The front axle of a slotted-block toy car runs in two bearing blocks, each 15 mm square, that stand side by side, and this plate ties them together and carries the nose panels. Measured from its middle, the blocks' pins enter from behind at 7.5 mm left and right, and the panels' holder brings one pin from the front at the centre; all three have heads 4.1 mm across, 2.8 mm high, on necks of 2.9 mm, and slide in vertically by hand. When a child leans on the nose until it meets the floor, up to 28 N pushes up or down along the front pin's joint; 30,000 plates are needed a year.

Three pins slide in vertically, so the plate is three parallel grooves in a slab of 30 x 15 x 5 mm. I mould it in PA6 and draw it along the grooves, parted across the middle. The grooves then need no slides. Their walls lie along the draw and would release more easily with draft, but I leave it out so that they grip along their whole length; the cores, 7.5 mm long in each half, must be polished lengthwise.

Each groove is 4 mm wide and flat at 3.2 mm depth. That leaves 0.4 mm over a 2.8 mm pin, room for the gate mark on its head, and 1.8 mm of floor. Two grooves back to back would need 6.4 mm and break through the slab. The front one lies midway between the rear two, so they miss each other.

The grooves are open at both ends, so the 28 N is held by friction alone. I accept that the panels may slide up or down under a leaning hand, and will test how easily.

The model, in FreeCAD:

```python
"""Nose plate. Two grooves toward +x take the bearing blocks' pins, and a third lies in the middle of the other side."""

import math

import FreeCAD as App
import Part
from FreeCAD import Vector

DRAFT = 0.6  # on deep faces along a mould's pull; grooves that grip go without
GRID = 15
HALF = GRID / 2
THIN = 5
GROOVE_D = 4
MOUTH = 3
FLAT_GROOVE = 3.2  # depth of the flat-bottomed groove in thin blocks; it clears the mark of the gate on a pin


def groove(depth=FLAT_GROOVE, length=GRID):
    """The room of a groove along z, right through a block, in a face at x = 0 that looks toward +x."""
    room = Part.makeCylinder(GROOVE_D / 2, length, Vector(-GROOVE_D / 2, 0, -length / 2))
    mouth = Part.makeBox(MOUTH, MOUTH, length, Vector(-MOUTH / 2, -MOUTH / 2, -length / 2))
    flat = Part.makeBox(2 * depth, 2 * GROOVE_D, 2 * length, Vector(-depth, -GROOVE_D, -length))
    return room.fuse(mouth).common(flat).removeSplitter()


def rectangle(width, height, z):
    """A rectangular wire about the z axis."""
    x, y = width / 2, height / 2
    return Part.makePolygon([
        Vector(-x, -y, z), Vector(x, -y, z), Vector(x, y, z), Vector(-x, y, z), Vector(-x, -y, z),
    ])


inset = HALF * math.tan(math.radians(DRAFT))
upper = Part.makeLoft([
    rectangle(THIN, 2 * GRID, 0),
    rectangle(THIN - 2 * inset, 2 * GRID - 2 * inset, HALF),
], True, True)
lower = upper.mirror(Vector(0, 0, 0), Vector(0, 0, 1))
plate = upper.fuse(lower).removeSplitter()

room = groove()
plate = plate.cut([
    room.translated(Vector(THIN / 2, HALF, 0)),
    room.translated(Vector(THIN / 2, -HALF, 0)),
    room.rotated(Vector(0, 0, 0), Vector(0, 0, 1), 180).translated(Vector(-THIN / 2, 0, 0)),
])

result = plate.removeSplitter()
Part.show(result)
```
